The brush roller is held in its deck by a guard that the user removes by hand to cut away hair. Datum: floor under the robot's centre, x forward, y left, deck raised.

- Roller: axis x 36, z 25; 42 across, y −89.5 to 80.5, with 3.2 mm gaps in its rows at y −32 and 23.
- End bearing: y −92 to −97.5, flat underside at z 10.2.
- Deck flange: z 23.5 to 25.5, rear edge x 9, but x 3.8 round the dust throat (y −44.2 to 35.2), and x −2.5 on two pads, 10 wide, at y ±75, against which the guard's rear wall is pushed.
- Two deck tabs in front, 10 wide, at y −53 and 44, tops at z 20.5, reaching x 60.5.
- Deck arms leave forward at y ±76, above z 21.7.
- Belly opening: x 0.8 to 64.6, y ±105.8.
- Soft seal, on the guard's floor behind the roller: four studs, 6.7 × 8.3, pressed into the floor at x 16.3, y −79, −24, 15 and 70.
- Roller's gear case, inside the guard: y 84 to 99.6 with its cover, its round underside down to z 10.05 at x 36, the cover's to z 10.2.

The roller must reach past the guard, but cables and rug fringes should stay out. If the robot grounds on a threshold, the guard may take its 42 N. 300,000 a year.

The guard hangs on the front tabs and is pushed home at the rear, so the user needs no tool. Two windows in its front wall take the tabs. Two hooks, 12 mm wide, spring over the flange's rear edge by 0.8 mm. They are 15.4 mm long and 1.85 thick, so they strain 3 × 1.85 × 0.8 / (2 × 15.4²) = 0.9 %, which ABS stands repeatedly. I expect them to let go at about 25 N, to be tested.

The floor is 2 mm thick with its underside at z 8.1, so the roller projects 4 mm. The mouth is 35 × 173 mm. Two bars, 1.6 mm wide, cross it in the roller's gaps and hold back a cable that lies across them. Beside them the mouth is open for 53 to 58 mm at a time, so rug fringes and loose cable ends can still reach the roller: that need is met only in part. Closer bars would need more gaps in the roller.

The walls are 1.9 mm, and their lower edges slope at 45° to slide over thresholds. Ribs inside locate the end bearing. The hooks are cored through the floor; one slide forms the windows.

The gear case would dip 0.05 mm into a plain floor, whose top is at z 10.1. So the floor has a hollow there, 0.3 mm deep, over x 31 to 41 and y 83 to 101. It clears the case by 0.25 mm and the case's cover by 0.4 mm, and leaves the floor 1.7 mm thick.

The model, in FreeCAD:

```python
"""Roller guard. Hung on the deck's tabs at the front, and pushed home at the rear, where two ramped hooks should let go at a pull of about 25 N."""

import math
import FreeCAD as App
import Part
from FreeCAD import Vector

DRAFT = 0.6
SIDES = (1, -1)  # left, right
ROLLER_Y = -4.5
ROLLER_HALF = 85
GUARD_BARS = 27.5
DECK_PIVOT = (78, 24.5)
DECK_ARM_Y = 76
FLANGE = 23.5
FLANGE_TOP = 25.5
GUARD_BOTTOM, GUARD_FLOOR, GUARD_HALF = 8.1, 10.1, 105
LATCH_Y, STUD_Y = (-53, 44), (-79, -24, 15, 70)
GUARD_TAB_X, GUARD_TAB_Z = 59.3, 20.5


def box(x0, x1, y0, y1, z0, z1):
    return Part.makeBox(x1 - x0, y1 - y0, z1 - z0, Vector(x0, y0, z0))


def rect(x0, x1, y0, y1, z):
    return Part.makePolygon([Vector(x0, y0, z), Vector(x1, y0, z), Vector(x1, y1, z), Vector(x0, y1, z), Vector(x0, y0, z)])


def rounded(x0, x1, y0, y1, z, rear_r, front_r):
    """A rectangle with its own corner radius at the rear (x0) and at the front (x1)."""
    corners = [
        (x1 - front_r, y0 + front_r, front_r, 270),
        (x1 - front_r, y1 - front_r, front_r, 0),
        (x0 + rear_r, y1 - rear_r, rear_r, 90),
        (x0 + rear_r, y0 + rear_r, rear_r, 180),
    ]
    arcs = [Part.makeCircle(r, Vector(x, y, z), Vector(0, 0, 1), a, a + 90) for x, y, r, a in corners]
    edges = []
    for arc, following in zip(arcs, arcs[1:] + arcs[:1]):
        edges += [arc, Part.makeLine(arc.valueAt(arc.LastParameter), following.valueAt(following.FirstParameter))]
    return Part.Wire(edges)


def drawn(x0, x1, y0, y1, start, end):
    """A block from start to end, narrowing by the draft."""
    i = abs(end - start) * math.tan(math.radians(DRAFT))
    return Part.makeLoft([rect(x0, x1, y0, y1, start), rect(x0 + i, x1 - i, y0 + i, y1 - i, end)], True, True)


def guard_plan(inset, z):
    rear, front, half = 2 + inset, 61.7 - inset, GUARD_HALF - inset
    return rounded(rear, front, -half, half, z, 10 - inset, 14 - inset)


def guard_block(inset, start, end, angle=DRAFT):
    narrowed = inset + abs(end - start) * math.tan(math.radians(angle))
    return Part.makeLoft([guard_plan(inset, start), guard_plan(narrowed, end)], True, True)


def guard_windows():
    z = GUARD_TAB_Z - 1.9
    # drawn as (y, z) along x, then turned into place
    return [drawn(y - 5.5, y + 5.5, z - 2, z + 2, 63, GUARD_TAB_X).rotated(Vector(0, 0, 0), Vector(1, 1, 1), 120) for y in LATCH_Y]


part = guard_block(0, FLANGE - 0.05, 11)
part = part.fuse(guard_block(0.14, 11, GUARD_BOTTOM, angle=45))
part = part.cut(guard_block(1.9, FLANGE, 11.4))
part = part.cut(guard_block(2.03, 11.4, GUARD_FLOOR, angle=45))

for s in SIDES:
    y = s * DECK_ARM_Y
    part = part.cut(box(57, 65, y - 2.5, y + 2.5, DECK_PIVOT[1] - 3.2, FLANGE))

mouth = box(20.9, 56, ROLLER_Y - ROLLER_HALF - 1.3, ROLLER_Y + ROLLER_HALF + 1.3, GUARD_BOTTOM - 1, GUARD_FLOOR + 0.1)
for s in SIDES:
    y = ROLLER_Y + s * GUARD_BARS
    mouth = mouth.cut(box(19, 59, y - 0.8, y + 0.8, GUARD_BOTTOM - 2, GUARD_FLOOR + 1))
part = part.cut(mouth)

part = part.cut(drawn(31, 41, 83, 101, GUARD_FLOOR + 0.1, GUARD_FLOOR - 0.3))  # hollow under the roller's gear case

for y in STUD_Y:
    part = part.cut(box(13.3, 19.3, y - 3.75, y + 3.75, GUARD_BOTTOM - 1, GUARD_FLOOR + 0.1))

for y in LATCH_Y:
    groove = Part.Face(rounded(3, 18, y - 15, y + 15, GUARD_BOTTOM - 1, 2, 2)).extrude(Vector(0, 0, 1.6))
    groove = groove.cut(box(2, 16.8, y - 13.8, y + 13.8, GUARD_BOTTOM - 2, GUARD_BOTTOM + 2))
    part = part.cut(groove)

hook = [(6.85, 9.6), (8.7, 9.6), (8.9, FLANGE_TOP), (9.8, FLANGE_TOP + 0.9), (9.8, FLANGE_TOP + 1.3), (8.4, FLANGE_TOP + 4), (7.2, FLANGE_TOP + 4)]
for y in LATCH_Y:
    profile = Part.Face(Part.makePolygon([Vector(x, y - 7, z) for x, z in hook + hook[:1]]))
    part = part.fuse(profile.extrude(Vector(0, 14, 0)).common(drawn(0, 20, y - 6, y + 6, GUARD_FLOOR - 0.5, 30)))

for y in LATCH_Y:
    part = part.cut(box(8.7, 15.3, y - 6.5, y + 6.5, GUARD_BOTTOM - 1, GUARD_FLOOR + 1))
for window in guard_windows():
    part = part.cut(window)

# ribs that locate the end bearing
for x0, x1, y0, y1 in ((24, 48, -99.3, -97.7), (24, 27, -91.9, -90.9), (45, 48, -91.9, -90.9)):
    part = part.fuse(drawn(x0, x1, y0, y1, GUARD_FLOOR - 0.5, 12.4))

result = part.removeSplitter()
Part.show(result)
```
